Base of a small bench robot. It holds the first joint's drive, the arm's end stops and the wiring. Datum: joint axis, underside z = 0, front at −y.
- Plate below: M8 threads at (±55, −38) and (±55, 82); 5 mm dowels at (0, −30) and (0, 90).
- Drive: 93 mm flange at z 126, eight M5 on 82, first at 22.5°, dowels at (±39, 0); 60 mm square motor hangs to z 50, plug toward +y.
- Two buffers with M8 studs: feet at (±14.9, 91.4, 158), pointing 53° outward from −y; 8.2 kN, one at a time.
- The arm's keel sweeps at z 141, radius 62 to 102; the arm's web passes over post and buffers at z 179.
- A 4 mm gauge pin, put down through the arm at (0, 56) into the base, sets the joint's zero.
- Rear panel at y 162: M4 at x ±40.5, z 39 and 121.
- Front panel at y −48: M4 at x ±41, z 44, 81 and 119, and at x ±34, z 7.5. Its wings run back along the sides, on pads at x ±47: M4 at z 76 and 110, at y 78 on the −x side and y 43 on the +x side.
- Conduit plate at z 130, centre y 130: M4 at ±33, ±12 from there; plugs need 52 x 38.
- Battery holder in the −x side at y 144, z 72: its body, 18 x 32, goes in through the wall, and it needs M3 at (y, z) = (144, 51), (144, 93), (151, 51.5) and (137, 92.5).
- Wiring reached from the front.
- Dry, indoors; 1,000 a year.

A hollow box with a heavy post on top suits a casting. At 1,000 a year I choose gravity die casting in A356, with one sand core that leaves a tunnel 80 mm wide, open at front and rear. Hands and plugs get in from both ends.

The side walls are 5 mm at the waist and 6.5 mm above, where the body flares. The floor is 7 mm. The roof under the drive is 10 mm, because it takes the eight M5, and has a 62 mm square opening with a bay for the motor's plug. The feet are 10 mm thick and 124 mm across, so the M8 screws stand outside the walls.

The stop post is a solid wedge, 50 mm wide and 34 mm deep in the middle. Each of its faces is square to its buffer, so 8.2 kN goes straight in. The plinth under it ends at z 136, 5 mm below the sweeping keel. All seats but the battery holder's and the wing pads are milled after casting, and most of their outer edges are broken 0.4 mm.

The model, in FreeCAD:

```python
"""Base."""

import math
import FreeCAD as App
import Part
from FreeCAD import Vector

PITCH = {3: 0.5, 4: 0.7, 5: 0.8, 6: 1, 8: 1.25}  # ISO 261 coarse threads
CLEAR = {3: 3.4, 4: 4.5, 5: 5.5, 6: 6.6, 8: 9}  # ISO 273 clearance holes
DOWEL_PROUD = 6
DOWEL_SLIP = 5.02  # reamed: a slip fit
REAM_STOCK, REAM_PAST = 0.2, 0.6  # a reamed hole is drilled this much smaller and deeper
EDGE_BREAK = 0.4  # chamfer of the cut edges that a hand or a cable meets
DRAFT = 2  # degrees, on the die castings


class Holes:
    """Like holes in a face that looks along out, at that level. Spots are the other two coordinates, in the order x, y, z."""

    def __init__(self, out, level, spots, d, depth, tap="", reamed=False, run_out=3):
        self.out = out
        self.level = level
        self.spots = spots
        self.d = d
        self.depth = depth
        self.tap = tap  # "blind" or "through"
        self.reamed = reamed
        self.run_out = run_out  # pitches that the core goes past a blind thread

    def places(self):
        """The middle of each hole on the face, and the way out."""
        k, sign = "XYZ".index(self.out[1]), int(self.out[0] + "1")
        way = Vector(*(sign * (i == k) for i in range(3)))
        return [(Vector(*spot[:k], self.level, *spot[k:]), way) for spot in self.spots]


def polar(r, degrees):
    return r * math.cos(math.radians(degrees)), r * math.sin(math.radians(degrees))


def bolt_circle(d, count, start=0):
    return [polar(d / 2, start + k * 360 / count) for k in range(count)]


def grid(us, vs):
    return [(u, v) for u in us for v in vs]


def both(size):
    return -size, size


def slope(degrees):
    return math.tan(math.radians(degrees))


SHOULDER_RANGE = 125
BUFFER_D, BUFFER_LENGTH, BUFFER_THREAD, BUFFER_STUD = 30, 50, 8, 8  # takes 110 J; the stretched arm brings 95 J
MOTOR_SIDE = 60
SHOULDER_SPOTS, SHOULDER_SCREW = bolt_circle(82, 8, 22.5), 5
FOOT_SPOTS = grid(both(55), (-38, 82))
DOWEL_SPOTS = grid([0], (-30, 90))  # they locate the base
BASE_FRONT, BASE_HEEL, BASE_REAR = -48, 114, 162
BASE_WAIST, BASE_HALF, BASE_FLARE, BASE_CHAMFER, BASE_ROUND = 45, 46.5, (43, 58), 1.6, 0.5
FOOT_HALF, FOOT_THICK, FOOT_CORNER, OVERHANG = 62, 10, 4, 30
FOOT_BLEND = 2.5
FOOT_STOCK = 1.5
FOOT_LEDGE = (BASE_WAIST + FOOT_BLEND, FOOT_THICK + FOOT_STOCK * (1 - FOOT_BLEND / (FOOT_HALF - BASE_WAIST) / 2))  # x and z of the edge that is left where the foot's top is milled up to its cast blend
DECK, DRIVE_SEAT = 130, 126  # behind the stop block and before it
ROOM_HALF, ROOM_WALL, ROOM_LOW_ROOF, ROOM_STEP = 40, 7, 116, 92
BOSS_R, BOSS_LENGTH = 5.5, 14
WING_ENDS = (85, 50)  # of the front panel; the right wing is shorter, so that it clears the press brake's punch
WING_HALF, WING_PAD_D = 47, 10  # the wings stand clear of the cast flanks, and are screwed to pads
SIDE_WINDOW_START, SIDE_WINDOW_RIM, SIDE_WINDOW_Z, SIDE_WINDOW_HEIGHT = -26, 15, 93, 34  # under the wings
BATTERY_WINDOW, BATTERY_AT = (20, 34), (144, 72)
CONDUIT_Y = 130
GLAND_OPENING = (52, 38)
STOP_ANGLE, STOP_OVERRUN = SHOULDER_RANGE + 1, 17  # arm 1 meets a buffer there, and stands square to it so much further on
STOP_RADIUS, STOP_Z, STOP_TOP, STOP_HALF = 82, 158, 174, 25  # the stop post holds the buffers near the level of the shoulder's rollers
STOP_RELIEF, STOP_BACK, PLINTH = 49, 106, 136  # the plinth under that post
KEEL_WIDTH = 26
ZERO_PIN = 4
SHOULDER_ZERO = 56
FOOT_HOLES = Holes("-Z", 0, FOOT_SPOTS, CLEAR[8], FOOT_THICK)
FOOT_DOWELS = Holes("-Z", 0, DOWEL_SPOTS, DOWEL_SLIP, ROOM_WALL, reamed=True)
DRIVE_TAPS = Holes("+Z", DRIVE_SEAT, SHOULDER_SPOTS, SHOULDER_SCREW, DRIVE_SEAT - ROOM_LOW_ROOF + 3, "blind")
DRIVE_DOWELS = Holes("+Z", DRIVE_SEAT, grid(both(39), [0]), DOWEL_SLIP, DOWEL_PROUD + 1, reamed=True)
BASE_ZERO_HOLE = Holes("+Z", PLINTH, [(0, SHOULDER_ZERO)], ZERO_PIN, 8, reamed=True)
STOP_FACE = BUFFER_LENGTH + KEEL_WIDTH / 2 / math.cos(math.radians(STOP_OVERRUN)) - (STOP_RADIUS - BUFFER_D / 2) * slope(STOP_OVERRUN)
STOP_TAPS = [(side * (STOP_ANGLE + STOP_OVERRUN) - 90, Holes(out, side * STOP_FACE, [(STOP_RADIUS, STOP_Z)], BUFFER_THREAD, BUFFER_STUD + 2, "blind"))
             for side, out in ((1, "-Y"), (-1, "+Y"))]
GLAND_TAPS = Holes("+Z", DECK, grid(both(33), (CONDUIT_Y - 12, CONDUIT_Y + 12)), 4, ROOM_WALL, "through")
FRONT_TAPS = Holes("-Y", BASE_FRONT, grid(both(41), (44, 81, 119)) + grid(both(34), [7.5]), 4, 8, "blind")
REAR_TAPS = Holes("+Y", BASE_REAR, grid(both(40.5), (39, 121)), 4, 8, "blind")
WING_TAPS = [Holes(out, x, grid([end - 7], (76, 110)), 4, WING_HALF - ROOM_HALF, "through") for out, x, end in zip(("-X", "+X"), both(WING_HALF), WING_ENDS)]
LID_SPOTS, HOLDER_SPOTS = grid([0], both(21)), [(-7, -20.5), (7, 20.5)]  # of the battery's lid, and of its holder
BATTERY_TAPS = Holes("-X", -BASE_HALF, [(BATTERY_AT[0] - u, BATTERY_AT[1] + v) for u, v in LID_SPOTS + HOLDER_SPOTS], 3, BASE_HALF - ROOM_HALF, "through")


def drill(piece, *groups, turn=0):
    """Cuts the holes in the piece, turned about the z axis. A blind thread is drilled deeper by its run-out."""
    for holes in groups:
        sizes = [(holes.d / 2, holes.depth)]
        if holes.tap == "blind":
            sizes.append(((holes.d - PITCH[holes.d]) / 2, holes.depth + holes.run_out * PITCH[holes.d]))
        if holes.reamed:
            sizes.append(((round(holes.d) - REAM_STOCK) / 2, holes.depth + REAM_PAST))
        for r, depth in sizes:
            tools = [Part.makeCylinder(r, depth, point, way * -1) for point, way in holes.places()]
            if turn:
                tools = [tool.rotated(Vector(0, 0, 0), Vector(0, 0, 1), turn) for tool in tools]
            piece = piece.cut(tools)
    return piece


def merged(shape):
    """The shape with its coplanar faces joined, those of ruled lofts too."""
    unify = Part.ShapeUpgrade.UnifySameDomain(shape, True, True, True)
    unify.allowInternalEdges(False)
    unify.build()
    return unify.shape()


def prism(points, along):
    return Part.Face(Part.makePolygon(points + points[:1])).extrude(along)


def rounded(size, corner, at=(0, 0)):
    """The outline of a rounded rectangle, in the XY plane."""
    a, b = size[0] / 2 - corner, size[1] / 2 - corner
    arcs = []
    for k, (u, v) in enumerate(((a, b), (-a, b), (-a, -b), (a, -b))):
        turns = [polar(corner, 90 * k + step) for step in (0, 45, 90)]
        arcs.append([Vector(at[0] + u + x, at[1] + v + y, 0) for x, y in turns])
    edges = []
    for k in range(4):
        edges.append(Part.Arc(*arcs[k]).toShape())
        edges.append(Part.LineSegment(arcs[k][2], arcs[(k + 1) % 4][0]).toShape())
    return Part.Wire(edges)


def stop_face(x):
    """The y of the stop post's two faces."""
    sin, cos = polar(1, 180 - STOP_ANGLE - STOP_OVERRUN)
    return (STOP_FACE + abs(x) * sin) / cos


def base_body():
    """The outside of the base. The die parts at x = 0."""
    half = [(FOOT_HALF, 0), (FOOT_HALF, FOOT_THICK + FOOT_STOCK / 2), (BASE_WAIST, FOOT_THICK + FOOT_STOCK), (BASE_WAIST, BASE_FLARE[0]), (BASE_HALF, BASE_FLARE[1]), (BASE_HALF, STOP_TOP)]
    lean = slope(DRAFT) * FOOT_HALF

    def side_view(x, inset):
        points = [(BASE_FRONT, 0), (BASE_HEEL - inset, 0), (BASE_HEEL - inset, OVERHANG + inset), (BASE_REAR, OVERHANG + inset), (BASE_REAR, DECK),
                  (STOP_BACK, DECK), (STOP_BACK, PLINTH), (STOP_RELIEF, PLINTH), (STOP_RELIEF, DRIVE_SEAT), (BASE_FRONT, DRIVE_SEAT)]
        return Part.makePolygon([Vector(x, y, z) for y, z in points + points[:1]])

    front_view = half + [(-x, z) for x, z in half[::-1]]
    body = prism([Vector(x, -2 * BASE_REAR, z) for x, z in front_view], Vector(0, 4 * BASE_REAR, 0))
    blends = [e for e in body.Edges
              if abs(abs(e.CenterOfMass.x) - BASE_WAIST) < 0.1 and abs(e.CenterOfMass.z - FOOT_THICK - FOOT_STOCK) < 0.1]
    body = body.makeFillet(FOOT_BLEND, blends)

    # the connector box keeps its full width
    body = merged(body.fuse(Part.makeBox(2 * BASE_HALF, BASE_REAR, STOP_TOP - OVERHANG, Vector(-BASE_HALF, BASE_HEEL + 2, OVERHANG))))

    sections = [side_view(-FOOT_HALF, lean), side_view(0, 0), side_view(FOOT_HALF, lean)]
    body = merged(body.common(Part.makeLoft(sections, True, True)))

    corners = [e for e in body.Edges if abs(e.CenterOfMass.x) > FOOT_HALF - 1 and e.CenterOfMass.y > BASE_HEEL - 10]
    body = body.makeFillet(FOOT_CORNER, corners)
    heel = [e for e in body.Edges
            if abs(e.CenterOfMass.x) > BASE_WAIST - 1
            and STOP_BACK < e.CenterOfMass.y < BASE_REAR - 1
            and 2 * FOOT_THICK < e.CenterOfMass.z < OVERHANG + lean]
    body = body.makeFillet(BASE_ROUND, heel)  # the cast edges of heel and overhang

    # the feet's front corners are cast to size
    for side in both(1):
        corner = Part.makeBox(2 * FOOT_CORNER, 2 * FOOT_CORNER, 4 * FOOT_THICK,
                              Vector(side * FOOT_HALF - FOOT_CORNER, BASE_FRONT - FOOT_CORNER, -2 * FOOT_THICK))
        round_ = Part.makeCylinder(FOOT_CORNER, 4 * FOOT_THICK,
                                   Vector(side * (FOOT_HALF - FOOT_CORNER), BASE_FRONT + FOOT_CORNER, -2 * FOOT_THICK))
        body = body.cut(corner.cut(round_))

    # the stop post
    post = [(0, stop_face(0)), (STOP_HALF, stop_face(STOP_HALF)), (STOP_HALF, STOP_BACK), (-STOP_HALF, STOP_BACK), (-STOP_HALF, stop_face(STOP_HALF))]
    body = merged(body.fuse(prism([Vector(x, y, DRIVE_SEAT) for x, y in post], Vector(0, 0, STOP_TOP - DRIVE_SEAT))))

    for taps in WING_TAPS:
        for point, way in taps.places():
            body = body.fuse(Part.makeCone(WING_PAD_D / 2 + 1, WING_PAD_D / 2, 1, point - way, way))

    depth = BASE_HALF + 2 - ROOM_HALF
    inset = depth * slope(DRAFT)
    upright = App.Rotation(Vector(1, 1, 1), 120)  # x to y, y to z
    for side, end in zip(both(1), (end - SIDE_WINDOW_RIM for end in WING_ENDS)):
        windows = [((end - SIDE_WINDOW_START, SIDE_WINDOW_HEIGHT), 8, ((end + SIDE_WINDOW_START) / 2, SIDE_WINDOW_Z))]
        if side < 0:
            windows.append((BATTERY_WINDOW, 3, BATTERY_AT))
        for size, corner, at in windows:
            outer = rounded(size, corner, at)
            outer.Placement = App.Placement(Vector(side * (BASE_HALF + 1), 0, 0), upright)
            inner = rounded((size[0] - 2 * inset, size[1] - 2 * inset), corner - inset, at)
            inner.Placement = App.Placement(Vector(side * (BASE_HALF + 1 - depth), 0, 0), upright)
            body = body.cut(Part.makeLoft([outer, inner], True, True))
    return body


def base_room(past=1):
    """The tunnel that the sand core leaves, with the bosses for the panel screws; it runs on past both ends."""
    front, rear, roof = BASE_FRONT - past, BASE_REAR + past, DECK - ROOM_WALL
    heel, shelf = BASE_HEEL - ROOM_WALL, OVERHANG + ROOM_WALL
    side = [(front, ROOM_WALL), (heel, ROOM_WALL), (heel, shelf), (rear, shelf), (rear, roof), (STOP_BACK, roof), (ROOM_STEP, ROOM_LOW_ROOF), (front, ROOM_LOW_ROOF)]
    room = prism([Vector(-ROOM_HALF, y, z) for y, z in side], Vector(2 * ROOM_HALF, 0, 0))
    room = room.makeFillet(6, [e for e in room.Edges if abs(e.CenterOfMass.x) < 1 and 0 < e.CenterOfMass.y < BASE_HEEL])
    room = room.makeFillet(3, [e for e in room.Edges if abs(e.CenterOfMass.x) > 1 and front + 1 < e.CenterOfMass.y < rear - 1])
    for taps, y, way in ((FRONT_TAPS, front, 1), (REAR_TAPS, rear, -1)):
        for x, z in taps.spots:
            out = math.copysign(BOSS_R, x)
            low, high = Vector(x, y, z - BOSS_R), Vector(x, y, z + BOSS_R)
            arc = Part.Arc(high, Vector(x - out, y, z), low).toShape()
            sides = Part.makePolygon([low, low + Vector(2 * out, 0, 0), high + Vector(2 * out, 0, 0), high])
            boss = Part.Face(Part.Wire([arc] + sides.Edges))
            room = room.cut(boss.extrude(Vector(0, way * (BOSS_LENGTH + past), 0)))
    return room


def opening(outline, bottom, top):
    face = Part.Face(outline).translated(Vector(0, 0, bottom))
    return face.extrude(Vector(0, 0, top - bottom))


base = base_body().cut(base_room())

# the tops of the feet, with the edge of each ledge broken
ledge, top = FOOT_LEDGE
milled = [(ledge, FOOT_THICK), (FOOT_HALF + 1, FOOT_THICK), (FOOT_HALF + 1, top + 1), (ledge - EDGE_BREAK - 1, top + 1), (ledge, top - EDGE_BREAK)]
for side in both(1):
    base = base.cut(prism([Vector(side * x, -BASE_REAR, z) for x, z in milled], Vector(0, 2 * BASE_REAR, 0)))

# the shoulder motor and its socket pass down through this
base = base.cut(opening(rounded((MOTOR_SIDE + 2, MOTOR_SIDE + 2), 6.5), ROOM_LOW_ROOF - 1, DRIVE_SEAT + 1))
base = base.cut(opening(rounded((20, 22), 6.5, (0, MOTOR_SIDE / 2)), ROOM_LOW_ROOF - 1, DRIVE_SEAT + 1))
base = base.cut(opening(rounded(GLAND_OPENING, 9, (0, CONDUIT_Y)), DECK - ROOM_WALL - 1, DECK + 1))

# chamfers clear the bends of the front panel
for x in both(BASE_HALF):
    base = base.cut(prism([Vector(x - BASE_CHAMFER, BASE_FRONT, BASE_FLARE[0]), Vector(x, BASE_FRONT - BASE_CHAMFER, BASE_FLARE[0]),
                           Vector(x + BASE_CHAMFER, BASE_FRONT, BASE_FLARE[0]), Vector(x, BASE_FRONT + BASE_CHAMFER, BASE_FLARE[0])],
                          Vector(0, 0, DECK)))
base = merged(base)


def upper_edge(edge):
    """Whether this is an outside edge of seat, deck, plinth or stop post."""
    c = edge.CenterOfMass
    if c.z < DRIVE_SEAT - 0.1 or DRIVE_SEAT + 0.1 < c.z < DECK - 0.1:  # walls of the openings
        return False
    for y, z in ((STOP_RELIEF, DRIVE_SEAT), (STOP_BACK, DECK)):  # the foot of the plinth
        if abs(c.y - y) < 0.1 and abs(c.z - z) < 0.1:
            return False
    # the foot of the stop post
    return not (abs(c.z - PLINTH) < 0.1 and abs(c.x) < STOP_HALF + 0.1 and STOP_RELIEF + 1 < c.y < STOP_BACK - 0.1)


bottom = [e for e in base.Edges if e.CenterOfMass.z < 0.01]
feet = [e for e in base.Edges if abs(e.CenterOfMass.z - FOOT_THICK) < 0.1 and abs(e.CenterOfMass.x) > ledge + 1]
rear_face = max(base.Faces, key=lambda f: f.CenterOfMass.y)
rear = sorted(rear_face.OuterWire.Edges, key=lambda e: e.CenterOfMass.z)[:-1]
upper = [e for e in base.Edges if upper_edge(e)]
base = base.makeChamfer(EDGE_BREAK, bottom + feet + rear + upper)

base = drill(base, FOOT_HOLES, FOOT_DOWELS, DRIVE_TAPS, DRIVE_DOWELS, BASE_ZERO_HOLE, GLAND_TAPS, FRONT_TAPS, REAR_TAPS, *WING_TAPS, BATTERY_TAPS)
for turn, taps in STOP_TAPS:
    base = drill(base, taps, turn=turn)

result = base
Part.show(result)
```
